Two meshing gears in a robot's wrist need their outer bearings held exactly 42 mm apart by the cover that closes their case. Taking the first gear's axis on the joint face as datum, with the second gear at (42, 0): the bearings measure 50 × 65 × 7 (sealed) and 7 × 17 × 5 mm, and a turning hub of 54 mm passes out through the first; the case, seen from outside, has a rim of 42 mm radius about the first axis and 33 mm about the second, joined by tangents, M3 threads at (−37, 0), (−3.22, ±36.86) and (56.5, ±25) and 4 mm dowels at (−27.06, 25.23) and (30, −31.5); and the cover swings past a fixed cheek 13.5 mm from the face, and past the 62 mm nose of a reducer that stands 1 mm out of the cheek round the first axis. At peak torque the gears load their shafts with about 540 N, the case is filled with grease, and 400 are needed a year.

Centre distance sets the play of the gears, so both bearing seats and the dowel holes are bored in one set-up. The dowel holes are 4.02 mm and slide on to the case's dowels, which puts the seats back in line each time.

The blank is laser cut from 10 mm plate of 6061-T6, since outside the seats the part is flat. Ten millimetres hold the 7 mm bearing with a shoulder of nearly 3 mm behind it and leave 2.5 mm to the reducer's nose and 3.5 mm to the cheek. Screw heads are sunk so that they do not use up that gap.

The shoulder's opening is 60 mm, 3 mm clear of the hub all round. The smaller seat is 5.2 mm deep, which leaves room for a 0.2 mm shim. Between the two seats only 42 − 32.5 − 8.5 = 1 mm of metal remains, and their 0.5 mm lead-in chamfers bring it to an edge at the joint face; this is the weak spot, and the bearings must not be forced in there.

CAD program (FreeCAD, mm):

```python
"""Wrist gear cover."""

import math
import FreeCAD as App
import Part
from FreeCAD import Vector


def polar(radius, angle):
    return radius * math.cos(math.radians(angle)), radius * math.sin(math.radians(angle))


CLEARANCE = {3: 3.4, 4: 4.5, 5: 5.5, 6: 6.6, 8: 9, 10: 11}  # ISO 273, medium
COUNTERBORE = {3: 6.5, 4: 8, 5: 9.5, 6: 11, 8: 14, 10: 17}

LEAD_IN = 0.5  # chamfer of seats and turned edges
GEAR_CASE_R = 42
GEAR_CASE_END_R = 33
LAYSHAFT_X = 42
DOWEL_SLIP = 4.02  # the hole that slides on to an ISO 2338 dowel
LAY_SHIM = (14, 17, 0.2)
HUB_BEARING = (50, 65, 7)
LAY_BEARING = (7, 17, 5)
GEAR_COVER_T = 10
GEAR_COVER_EYE = 60
BEARING_RELIEF = 14
GEAR_COVER_BOLTS = ((polar(37, 95), polar(37, 180), polar(37, 265), (56.5, 25), (56.5, -25)), 3, 6.5)  # spots, d, grip
COVER_DOWELS = (polar(37, 137), (30, -31.5))  # they set the cover's bearings in line; its face is closed with flange sealant


def link_outline(r0, r1, length):
    """Two circles on the x axis, joined by their tangents."""
    a = math.degrees(math.acos((r0 - r1) / length))
    p, q = Vector(*polar(r0, a), 0), Vector(*polar(r1, a), 0) + Vector(length, 0, 0)
    p_low, q_low = Vector(p.x, -p.y, 0), Vector(q.x, -q.y, 0)
    edges = [
        Part.Arc(p, Vector(-r0, 0, 0), p_low).toShape(),
        Part.LineSegment(p_low, q_low).toShape(),
        Part.Arc(q_low, Vector(length + r1, 0, 0), q).toShape(),
        Part.LineSegment(q, p).toShape(),
    ]
    return Part.Face(Part.Wire(edges))


def bore(part, d, depth, spots=((0, 0),), lead_in=0):
    """Feature: round holes into the bottom face of the part."""
    for x, y in spots:
        part = part.cut(Part.makeCylinder(d / 2, depth, Vector(x, y, 0)))
        if lead_in:
            part = part.cut(Part.makeCone(d / 2 + lead_in, d / 2, lead_in, Vector(x, y, 0)))
    return part


def clear(part, bolts, sunk):
    """Feature: the clearance holes of a screw pattern, with counterbores that are sunk deep."""
    spots, d, grip = bolts
    part = bore(part, CLEARANCE[d], GEAR_COVER_T, spots)
    for x, y in spots:
        part = part.cut(Part.makeCylinder(COUNTERBORE[d] / 2, sunk, Vector(x, y, grip)))
    return part


def dowel_holes(part, spots, depth, d):
    """Feature: reamed holes with a lead-in."""
    return bore(part, d, depth, spots, lead_in=0.3)


layshaft = ((LAYSHAFT_X, 0),)
cover = link_outline(GEAR_CASE_R, GEAR_CASE_END_R, LAYSHAFT_X).extrude(Vector(0, 0, GEAR_COVER_T))
cover = bore(cover, HUB_BEARING[1], HUB_BEARING[2] + 0.1, lead_in=LEAD_IN)
cover = bore(cover, GEAR_COVER_EYE, GEAR_COVER_T)
cover = bore(cover, LAY_BEARING[1], LAY_BEARING[2] + LAY_SHIM[2], layshaft, lead_in=LEAD_IN)
cover = bore(cover, BEARING_RELIEF, LAY_BEARING[2] + 0.7, layshaft)
cover = clear(cover, GEAR_COVER_BOLTS, GEAR_COVER_T)
cover = dowel_holes(cover, COVER_DOWELS, GEAR_COVER_T, DOWEL_SLIP)

result = cover
Part.show(result)
```
